Carrier tape is stepped along by wheels whose pins enter its sprocket holes. Design the wheel with its shaft; the pins are separate, with a 2 mm shank 4 long, pressed in.

Zero is the front face of a 12 mm plate that holds two 8 x 16 x 5 bearings, flush with its faces. The inner rings are 10.6 outside. Sprocket holes are 4 mm apart, on a line 1.7 in front of zero. The tape must not bend tighter than 30 mm radius, and its pockets hang down right up to zero, so nothing on the rim may pass behind 0.2 in front. A pulley with an 8 mm bore sits from 13 to 36 behind zero, its screw at 32. One turn must feed a whole number of 12 mm pockets. Tape pull is 11 N, with peaks of 30 N. 120 a year.

Feed and bend radius settle the diameter. Twenty-four pins, one in every second hole, feed 192 mm a turn, which is 16 pockets. A rim 60.8 across keeps the radius at 30.4, and with the tape's own thickness the pitch comes right.

Wheel and shaft are one piece of 303, turned in one chucking, so the rim runs true with the bearings. A 10.5 shoulder meets the first inner ring without touching the outer one. The journal is 8.005 for a light press; behind the plate it drops to 7.98 so that the pulley slides on. A flat takes the pulley's screw.

The rim is 6 wide. Pin holes, 5 deep, are reamed on a dividing jig at 15°. The pockets leave them only 0.5 mm of wall at the back, so pins must be pressed in squarely. Six 10 mm holes lighten a wheel that starts and stops at every pocket.

CAD program (CadQuery, mm):

```python
"""Pin wheel."""

import math
import cadquery as cq

BEARINGS = {688: (8, 16, 5, 10.6), 6003: (17, 35, 10, 22.8), 6804: (20, 32, 7, 23.8)}  # bore, outside, width, inner ring
JOURNAL_GRIP = 0.005
JOURNAL_688 = BEARINGS[688][0] + JOURNAL_GRIP
HOLE_LINE = -7.5


def polar(r, angle, z=0):
    return r * math.cos(math.radians(angle)), r * math.sin(math.radians(angle)), z


POCKET_HALF = 5.8
MAIN_PLATE_Y = (-POCKET_HALF, 12 - POCKET_HALF)
WHEEL_R = 30.4
WHEEL_PINS = 24
WHEEL_Y = (-12, -6)
PULLEY_Y = MAIN_PLATE_Y[1] + 1
PULLEY_SET = 19
WHEEL_PIN_D = 2


def turned(*profile):
    """A closed profile of (diameter, z), revolved about z."""
    return (
        cq.Workplane("XZ")
        .polyline([(d / 2, z) for d, z in profile])
        .close()
        .revolve(360, (0, 0), (0, 1))
    )


def make_pin_wheel():
    """In one piece with its shaft; z runs to the back, and the plate's front face lies at z = -5.8."""
    front, back = WHEEL_Y
    end = PULLEY_Y + 23
    wheel = turned(
        (0, front - 2), (12, front - 2), (14, front), (2 * WHEEL_R, front), (2 * WHEEL_R, back),
        (10.5, back), (10.5, -POCKET_HALF), (JOURNAL_688, -POCKET_HALF),
        (JOURNAL_688, MAIN_PLATE_Y[1]), (7.98, PULLEY_Y), (7.98, end - 0.5), (7, end), (0, end),
    )
    holes = (
        cq.Workplane("XY", origin=(0, 0, front))
        .polarArray(17, 0, 360, 6)
        .circle(10 / 2)
        .extrude(back - front)
    )
    wheel = wheel.cut(holes)
    for a in range(0, 360, 360 // WHEEL_PINS):
        seat = cq.Plane(origin=polar(WHEEL_R - 5, a, HOLE_LINE), xDir=(0, 0, 1), normal=polar(1, a))
        wheel = wheel.cut(cq.Workplane(seat).circle(WHEEL_PIN_D / 2).extrude(6))
    flat = cq.Workplane("XY", origin=(3.75, 0, PULLEY_Y + PULLEY_SET)).box(0.5, 8, 6)
    return wheel.cut(flat)


result = make_pin_wheel()
```
